A pool cleaner's brush takes its power from the track wheel through one idle gear, which I'd like you to design. The wheel's ring has 45 teeth of module 1.5 and 20°, and its centre is 45 mm from your axis. The brush gear has 15 such teeth and is 22.5 mm away.

Depths are from the hull's side. The ring's teeth span 6.6 to 14.6 mm, the brush gear's 6 to 14. Your gear turns on a fixed stainless sleeve, 10 mm outside, from 5.5 to 14.5 mm, between a plastic boss and a 12 mm washer. The brush gear's bush has a 24 mm flange, whose face is at 5.7 mm. Your gear goes on from outside, after the brush gear.

It passes 0.2 N m at 78 rpm, in pool water with fine grit and no grease. Each mesh should have about 0.25 mm of backlash. Two go into each cleaner, 60,000 a year.

The centre distances settle the tooth count: 2 × 45 / 1.5 − 45 = 15, and the brush side gives the same. What stays open is the material, the bearing and the way on.

Acetal runs wet without grease on steel and moulds to size in one shot. Its mating gears are acetal too, so wear needs a test. At 0.2 N m a tooth carries 18 N. Over 6 mm of full-height contact that is about 7 MPa at its root, so a solid gear 8 mm wide has plenty in hand.

The bore is 10.2 mm. Its 0.2 mm of play lets grit pass, and 4.3 mm of plastic remains under the teeth. The 9 mm sleeve alone would leave the gear 1 mm of end play. But at the inner end its teeth reach 0.25 mm over the flange of the brush gear's bush and stop there, so it has 0.8 mm at most. Straight teeth don't push the gear endways, so it rubs on the flange only lightly.

The teeth are thinned by 0.125 mm, half of the backlash in each mesh. At the inner end both teeth and bore are chamfered, so the gear finds the sleeve and the brush gear as it slides on.

The model, in CadQuery:

```python
"""Intermediate gear."""

from math import acos, cos, degrees, pi, radians, sin, tan
import cadquery as cq


def polar(radius, angle, centre=(0, 0)):
    return (centre[0] + radius * cos(radians(angle)), centre[1] + radius * sin(radians(angle)))


RUNNING_PLAY = 0.2
LEAD_IN = 0.6
MODULE = 1.5
SMALL_TEETH = 15
BACKLASH = 0.25
GEAR_SPAN = (6, 14)
GEAR_SLEEVE = (8, 10, 9)


def turned(corners):
    """A section in (radius, z), revolved about z."""
    return cq.Workplane("XZ").polyline(corners).close().revolve(360, (0, 0, 0), (0, 1, 0))


def gear(teeth, start, end):
    """An involute spur gear of 20 degrees, with a tooth on +x; the teeth have their lead-in at end."""
    pitch = MODULE * teeth / 2
    base, root, tip = pitch * cos(radians(20)), pitch - 1.25 * MODULE, pitch + MODULE
    involute = lambda r: tan(acos(base / r)) - acos(base / r)
    half = lambda r: degrees(pi / 2 / teeth - BACKLASH / 4 / pitch + involute(pitch) - involute(max(r, base)))
    foot, step = max(base, root), 360 / teeth
    profile = cq.Workplane("XY", origin=(0, 0, start)).moveTo(*polar(root, -half(root)))
    for k in range(teeth):
        middle = 360 * k / teeth
        if root < base:
            profile = profile.lineTo(*polar(base, middle - half(base)))
        profile = (
            profile
            .threePointArc(polar(pitch, middle - half(pitch)), polar(tip, middle - half(tip)))
            .lineTo(*polar(tip, middle + half(tip)))
            .threePointArc(polar(pitch, middle + half(pitch)), polar(foot, middle + half(foot)))
        )
        if root < base:
            profile = profile.lineTo(*polar(root, middle + half(root)))
        profile = profile.threePointArc(polar(root, middle + step / 2), polar(root, middle + step - half(root)))
    way = 1 if end > start else -1
    blank = turned([(0, start), (tip + 1, start), (tip + 1, end - 1.5 * way), (tip - 2, end), (0, end)])
    return profile.close().extrude(end - start).intersect(blank)


bore = GEAR_SLEEVE[1] + RUNNING_PLAY
result = gear(SMALL_TEETH, *GEAR_SPAN[::-1]).cut(
    turned([
        (0, GEAR_SPAN[0]),
        (bore / 2 + LEAD_IN, GEAR_SPAN[0]),
        (bore / 2, GEAR_SPAN[0] + LEAD_IN),
        (bore / 2, GEAR_SPAN[1]),
        (0, GEAR_SPAN[1]),
    ])
)
```
